Inside a sealed robot hull, two motor drivers and the fan that cools them are to be built up on the bench and dropped in as one unit, on this part. It stands on four M6 posts at 300 mm across the hull by 124 mm along it, and from their middle there is room for 230 mm to each side, 75 mm forward, 90 mm rearward and 150 mm up, but cable clips on both side walls leave only 207 mm to each side on the way down; each driver weighs 1.15 kg, has a 180 x 100 mm foot with M4 screws at 168 x 80 mm and stands 50 mm high, with fins that run across the hull, centred 11 mm ahead of its own middle. The fan is 80 mm square and 25 mm thick, with M4 screws at 71.5 mm pitch, and blows along the fins; 60 units are built a year.

Both drivers' fins run across the hull, so standing the drivers end to end lets one fan at the end serve both. That gives the length: 3 mm wall, 25 mm fan, 6 mm gap, two 180 mm drivers 3 mm apart and a 3 mm margin, 400 mm in all, which passes the cable clips with 7 mm to spare on each side. The depth is 144 mm, which holds the 100 mm feet and the posts' screws.

I cut it from 3 mm 5052 aluminium, which folds without cracking and carries some of the drivers' heat away. One end is folded up 95 mm as the fan's wall, with a 76.4 mm opening whose centre lies on the fins' middle line, about level with their tops.

The underside can't be reached once the tray is in, so the M4 screws go into self-clinching nuts in 5.4 mm holes, eight for the drivers and four for the fan. Four 6.6 mm holes fit the posts.

The part in CadQuery (millimetres):

```python
"""Driver tray. x runs across the hull, y rearward and z up; the middle between the posts' tops lies at (0, 130, 172)."""

import cadquery as cq

WALL = 2
FLOOR_Z = 150
INNER_Z = FLOOR_Z + WALL
BEARER_H = 20
DECK_Z = INNER_Z + BEARER_H  # the posts' tops, on which the tray stands
TRAY_T = 3
TRAY_X, TRAY_Y, TRAY_WALL_TOP = 200, (58, 202), 267  # the drivers' tray; its end is folded up for the fan
TRAY_POSTS = [(x, y) for x in (-150, 150) for y in (TRAY_Y[0] + 10, TRAY_Y[1] - 10)]
DRIVER_X = {1: 107, -1: -76}
DRIVER_Y = sum(TRAY_Y) / 2
DRIVER_PITCH = (168, 80)
FAN_PITCH = 71.5
FAN_BORE = 76.4
FAN_AT = (119, 224)
CLEAR = {3: 3.4, 4: 4.5, 5: 5.5, 6: 6.6, 8: 9}  # ISO 273 clearance holes
CLINCH = {4: (5.4, 7.9, 2), 5: (6.4, 8.7, 2), 6: (8.7, 11, 4)}  # self-clinching nuts: shank, body, height


def grid(across, along):
    return [(x * across / 2, y * along / 2) for x in (-1, 1) for y in (-1, 1)]


DRIVER_SPOTS = [(middle + x, DRIVER_Y + y) for middle in DRIVER_X.values() for x, y in grid(*DRIVER_PITCH)]
FAN_PLANE = cq.Workplane("YZ", origin=(-TRAY_X, 0, 0))
FAN_SPOTS = [(FAN_AT[0] + y, FAN_AT[1] + z) for y, z in grid(FAN_PITCH, FAN_PITCH)]

# Section of the folded sheet; the bend's inside radius is one thickness
tray = (
    cq.Workplane("XZ", origin=(0, TRAY_Y[0], 0))
    .moveTo(-TRAY_X, TRAY_WALL_TOP)
    .vLineTo(DECK_Z + 2 * TRAY_T)
    .tangentArcPoint((2 * TRAY_T, -2 * TRAY_T))
    .hLineTo(TRAY_X)
    .vLine(TRAY_T)
    .hLineTo(2 * TRAY_T - TRAY_X)
    .tangentArcPoint((-TRAY_T, TRAY_T))
    .vLineTo(TRAY_WALL_TOP)
    .close()
    .extrude(TRAY_Y[0] - TRAY_Y[1])
)
tray = (
    tray.copyWorkplane(cq.Workplane("XY", origin=(0, 0, DECK_Z)))
    .pushPoints(TRAY_POSTS)
    .circle(CLEAR[6] / 2)
    .cutBlind(TRAY_T)
    .pushPoints(DRIVER_SPOTS)
    .circle(CLINCH[4][0] / 2)
    .cutBlind(TRAY_T)
)
tray = (
    tray.copyWorkplane(FAN_PLANE)
    .pushPoints(FAN_SPOTS)
    .circle(CLINCH[4][0] / 2)
    .cutBlind(TRAY_T)
    .pushPoints([FAN_AT])
    .circle(FAN_BORE / 2)
    .cutBlind(TRAY_T)
)

result = tray
```
